This wheel receives 0.6 N m at stall, about 81 N at its teeth, from a steel pinion of 10 teeth, module 0.4, shift +0.45, and must turn 3.7 times slower at 9.6 mm centres. With its underside as datum, the driving teeth span -0.4 to 3.0 mm and the case begins at 3.2 mm; the output gear lies 0.3 mm below, and its 6.8 mm shaft stands 11.5 mm from the wheel's axis. The wheel is fixed on a steel pinion whose 10 teeth of module 0.6, shift +0.4, turned down to 6.6 mm, reach 3 mm up through it. It runs in grease in a servo built 50,000 times a year.

The shaft beside it limits the wheel's diameter. With 37 teeth and a tip circle of 15.6 mm it clears the shaft by 11.5 - 7.8 - 3.4 = 0.3 mm.

It is turned from C360 brass bar, which runs well against the steel pinion, and then hobbed. The 3 mm thickness uses nearly all of the driving teeth and stops 0.2 mm short of the case. At stall the tooth roots still see an estimated 215 MPa. That is below the bar's usual yield but above its guaranteed minimum, so a hard jam can bend them.

The centre is broached to the form of the 6.6 mm toothed stub, 0.015 mm tight on tips and flanks. Torque passes from tooth to tooth, and the press fit only has to keep the wheel in place.

CAD program (build123d, mm):

```python
"""Third wheel."""

import math
from build123d import *

THIRD_MESH = (0.4, 10, 37, 0.45, 0.09)
LAST_MESH = (0.6, 10, 28, 0.4, -0.22)
PRESSURE_ANGLE, THINNING, TOOTH_CHAMFER = 20, 0.03, 0.1  # 0.06 of backlash lets the centres close by 0.07
THIRD_STUB_D = 6.6
THIRD_PILOT_D = 5.7
THIRD_WHEEL_D = 15.6
THIRD_FACE = 3
STUB_PRESS = 0.015
UP = (Align.CENTER, Align.CENTER, Align.MIN)


def level(z):
    return Plane.XY.offset(z)


def tooth_flank(module, count, shift, tip_d, thinning=THINNING, steps=2):
    """The root radius, and one involute flank from the root fillet to the tip as (radius, degrees from the tooth's middle)."""
    a = math.radians(PRESSURE_ANGLE)
    pitch = module * count / 2
    base, root = pitch * math.cos(a), pitch - module * (1.25 - shift)
    at_base = (module * (math.pi / 2 + 2 * shift * math.tan(a)) - thinning) / (2 * pitch) + math.tan(a) - a
    low = max(root + 0.45 * module, base)
    radii = [low + (tip_d / 2 - low) * k / steps for k in range(steps + 1)]
    return root, [(r, math.degrees(at_base - math.tan(math.acos(base / r)) + math.acos(base / r))) for r in radii]


def polar(r, degrees):
    return r * math.cos(math.radians(degrees)), r * math.sin(math.radians(degrees))


def teeth(z, module, count, shift, tip_d, thinning=THINNING):
    """A toothed outline at height z, with a tooth on +x."""
    (root, flank), step = tooth_flank(module, count, shift, tip_d, thinning), 360 / count
    with BuildSketch(level(z)) as outline:
        with BuildLine():
            for middle in (k * step for k in range(count)):
                rising, falling = ([polar(r, middle + side * half) for r, half in flank] for side in (-1, 1))
                ThreePointArc(*rising)
                ThreePointArc(*falling)
                ThreePointArc(rising[-1], polar(tip_d / 2, middle), falling[-1])
                ThreePointArc(falling[0], polar(root, middle + step / 2), polar(flank[0][0], middle + step - flank[0][1]))
        make_face()
    return outline.sketch


def pinion_of(mesh):
    return mesh[0], mesh[1], mesh[3]


def wheel_of(mesh):
    return mesh[0], mesh[2], mesh[4]


def tooth_gaps(z, form, tip_d):
    """What the hob takes from a blank of diameter tip_d."""
    with BuildSketch(level(z)) as gaps:
        Circle(tip_d / 2 + 0.5)
        add(teeth(0, *form, tip_d + 0.02), mode=Mode.SUBTRACT)
    return gaps.sketch


def stub_socket(z, mesh, stub_d, pilot_d):
    """The broached hole that takes a pinion's stub teeth, STUB_PRESS tight on tips and flanks."""
    with BuildSketch(level(z)) as socket:
        add(teeth(0, *pinion_of(mesh), stub_d - STUB_PRESS, thinning=THINNING + STUB_PRESS))
        Circle(pilot_d / 2)
    return socket.sketch


with BuildPart() as wheel:
    Cylinder(THIRD_WHEEL_D / 2, THIRD_FACE, align=UP)
    chamfer(wheel.edges().filter_by(GeomType.CIRCLE), TOOTH_CHAMFER)
    extrude(tooth_gaps(0, wheel_of(THIRD_MESH), THIRD_WHEEL_D), THIRD_FACE, mode=Mode.SUBTRACT)
    extrude(stub_socket(0, LAST_MESH, THIRD_STUB_D, THIRD_PILOT_D), THIRD_FACE, mode=Mode.SUBTRACT)

result = wheel.part
```
